Inside the lid of a waffle maker, a steel shell stands round a hot cast plate. At two places near the handle the shell must be tied down to the plate, and this part is that tie.

Take the datum on the plate's flat pad, 10 × 7 mm, at the axis of a 2.9 mm tapping screw that comes up through it.

- The shell's inner wall is 4.8 mm outward from the axis. It leans inward by 1.5°, curves to a 99.5 mm radius and is straight up to 19 mm high.
- The handle's 2.9 mm screw goes out through the wall 12.5 mm above the pad, and its head must bear on this part.
- Lifting or pushing the handle pulls the part up with 32 N at the wall.
- Temperature about 200 °C, with some steam.

Two go in each product: 200,000 a year.

An angle does this with one bend: the foot lies on the pad and the leg on the wall. I stamp it from 0.8 mm galvanised DX51D in a progressive die. The steel stands the heat, and the zinc resists the steam.

The part is 12 mm wide. The foot's 2.2 mm hole is undersize, so the tapping screw cuts its thread there and draws the foot down. The pull acts about 4.2 mm from that screw, which gives 32 × 4.2 × 6 / (9.8 × 0.8²) ≈ 130 MPa across the hole, about half the steel's tensile strength.

The bend is 91.5°, to follow the leaning wall, with an inner radius of one thickness. The flat leg touches the round wall along its two edges. It is 16 mm long, which leaves metal above the handle screw's 3.4 mm clearance hole and stays below the shell's shoulder.

The part in CadQuery (millimetres):

```python
"""Handle bracket. An angle inside the shell: the handle's screw passes its leg, and a screw from the plate draws its foot down"""

from math import cos, radians, sin, sqrt, tan
import cadquery as cq

MEET_Z = 57
UPPER_RIM = 6.5
PLATE_BACK = 8.5
LID_R = 100
LID_DRAFT = 1.5
LIP_Z = MEET_Z + UPPER_RIM
SHEET = 0.5
GRIP_Z = 78
BRACKET_W = 12
BRACKET_T = 0.8
BRACKET_HEEL = 4.5
BRACKET_LEG = 16
BRACKET_HOLE = 2.2
PLATE_SCREW_R = 94.6
TAPPING_CLEAR = 3.4


def slope(angle):
    return tan(radians(angle))


WALL_R = LID_R - SHEET  # the shell's inner face at its lip
BRACKET_SAG = WALL_R - sqrt(WALL_R ** 2 - (BRACKET_W / 2) ** 2)  # its flat leg bears on the round wall by its edges
BRACKET_FLAT = WALL_R - BRACKET_SAG - (PLATE_BACK + 2 * BRACKET_T - UPPER_RIM) * slope(LID_DRAFT) - 2 * BRACKET_T - PLATE_SCREW_R
BRACKET_EYE = (0, PLATE_SCREW_R + (GRIP_Z - LIP_Z) * slope(LID_DRAFT) - WALL_R, GRIP_Z - MEET_Z - PLATE_BACK)

lean_y, lean_z = cos(radians(LID_DRAFT)), sin(radians(LID_DRAFT))

# The bent strip in side view: foot, bend and leaning leg
bracket = (
    cq.Workplane("YZ")
    .moveTo(BRACKET_HEEL, 0)
    .lineTo(-BRACKET_FLAT, 0)
    .tangentArcPoint((-BRACKET_FLAT - 2 * BRACKET_T * lean_y, 2 * BRACKET_T * (1 + lean_z)), relative=False)
    .polarLine(BRACKET_LEG, 90 - LID_DRAFT)
    .polarLine(BRACKET_T, -LID_DRAFT)
    .polarLine(BRACKET_LEG, 270 - LID_DRAFT)
    .tangentArcPoint((-BRACKET_FLAT, BRACKET_T), relative=False)
    .lineTo(BRACKET_HEEL, BRACKET_T)
    .close()
    .extrude(BRACKET_W / 2, both=True)
)

# The plate screw's hole in the foot, and the handle screw's hole square through the leg
foot_hole = cq.Workplane("XY").circle(BRACKET_HOLE / 2).extrude(BRACKET_T)
eye_plane = cq.Plane(origin=BRACKET_EYE, xDir=(1, 0, 0), normal=(0, -lean_y, lean_z))
leg_hole = cq.Workplane(eye_plane).circle(TAPPING_CLEAR / 2).extrude(-2 * BRACKET_T)

result = bracket.cut(foot_hole).cut(leg_hole)
```
